The top of a small servo's nylon case has a shallow framed recess for the type label. The recess is 15.6 x 11.0 mm with corners of 0.5 mm radius, and its flat floor lies 0.5 mm below the rim. The label has to stay put while the servo is handled with greasy fingers, and its edges must not be easy to catch. It is laid in by hand as the last step of assembly. The servo is used dry, and 20,000 labels are needed a year.

A label laid by hand needs some room, but a wide gap would look careless and give a fingernail a way in. I leave 0.1 mm all round, which makes it 15.4 x 10.8 mm, and repeat the recess's 0.5 mm corner radius, which opens the gap to no more than 0.14 mm.

The material is self-adhesive PET film, which grease does not soften as it would paper. At 0.2 mm thick it is stiff enough to lay flat without creasing, and its face lies 0.3 mm below the rim, so the frame guards the edge. An etched flexible die cuts the outline in one stroke, rounded corners included, and holds its size within about 0.1 mm, so the label is at most 15.5 mm wide. A bent steel rule may be 0.25 mm out, and a label of 15.65 mm would not go into the recess.

The part in CadQuery (millimetres):

```python
"""Label. Its underside is at z = 0; x and y are measured from the middle of the case, so its centre lies at y = -7.5."""

import cadquery as cq

PANEL_R = 0.5
FRAME_W = 17.2
FRAME_L = 12.6
FRAME_Y = -7.5
FRAME_RIM = 0.8
LABEL_T, LABEL_GAP = 0.2, 0.1

label = (
    cq.Workplane("XY", origin=(0, FRAME_Y, 0))
    .rect(FRAME_W - 2 * (FRAME_RIM + LABEL_GAP), FRAME_L - 2 * (FRAME_RIM + LABEL_GAP))
    .extrude(LABEL_T)
    .edges("|Z")
    .fillet(PANEL_R)
)

result = label
```
